The robot's teach pendant needs a place on the outside of the cabinet, where it is put back with one hand. It is 250 mm long, 180 high and 45 thick, weighs 0.95 kg, and stands on its long edge with the screen outward. Its cable leaves one end, 60 mm above the lower edge. The joystick begins 64 mm above that edge and the stop button is higher; both must stay free, as the stop has to work while the pendant is parked.

The cabinet panel is vertical 1.5 mm sheet with two 5.5 mm holes, 180 mm apart on a level line. Both sides of it can be reached during assembly. The holder may stand out 70 mm at most, since people walk past.

An open-topped pocket suits one-handed use. It is cut from 1.5 mm steel, folded up on four sides and powder coated, 262 mm wide and 54 deep. Inside, that leaves 9 mm of play along the pendant and 6 across it.

Front and sides are 38 mm high. That holds the lower edge but stays below the cable, the joystick and the stop button. The back rises to 100 mm and has its two 5.5 mm holes 75 mm above the floor, so a driver reaches the screws straight over the rim. Their button heads are 2.75 mm high, and with the pendant in the middle there are 3 mm behind it, so it clears them by 0.25 mm. Pushed back, as when its stop is pressed, it rests on the rounded heads; that still leaves 3.25 mm in front of it, so it doesn't jam.

The corners stay open: nothing needs welding, and dirt falls out.

The part in CadQuery (millimetres):

```python
"""Pendant holder."""

import cadquery as cq

CLEAR = {2.5: 2.9, 3: 3.4, 4: 4.5, 5: 5.5, 6: 6.6, 8: 9, 10: 11}
SHEET_T = 1.5
POCKET, POCKET_BACK, POCKET_RIM, POCKET_HOLES = (262, 54), 100, 38, [(-90, 75), (90, 75)]


def folded(plane, left, right, left_top, right_top, t):
    """The section of a sheet folded up at both ends of a floor on z = 0, with an inside radius of t."""
    return (
        plane.moveTo(left, left_top)
        .lineTo(left, 2 * t)
        .tangentArcPoint((2 * t, -2 * t))
        .lineTo(right - 2 * t, 0)
        .tangentArcPoint((2 * t, 2 * t))
        .lineTo(right, right_top)
        .lineTo(right - t, right_top)
        .lineTo(right - t, 2 * t)
        .tangentArcPoint((-t, -t))
        .lineTo(left + 2 * t, t)
        .tangentArcPoint((-t, t))
        .lineTo(left + t, left_top)
        .close()
    )


# its back lies on y = 0, and its floor on z = 0
(width, deep), t = POCKET, SHEET_T
front_and_back = folded(cq.Workplane("YZ"), -deep, 0, POCKET_RIM, POCKET_BACK, t).extrude(width / 2 - 2 * t - 1, both=True)
sides = folded(
    cq.Workplane("XZ", origin=(0, -deep / 2, 0)), -width / 2, width / 2, POCKET_RIM, POCKET_RIM, t
).extrude(deep / 2 - 2 * t - 1, both=True)

holder = (
    front_and_back.union(sides)
    .copyWorkplane(cq.Workplane("XZ", origin=(0, -t, 0)))
    .pushPoints(POCKET_HOLES)
    .hole(CLEAR[5], t + 0.5)
)

result = holder
```
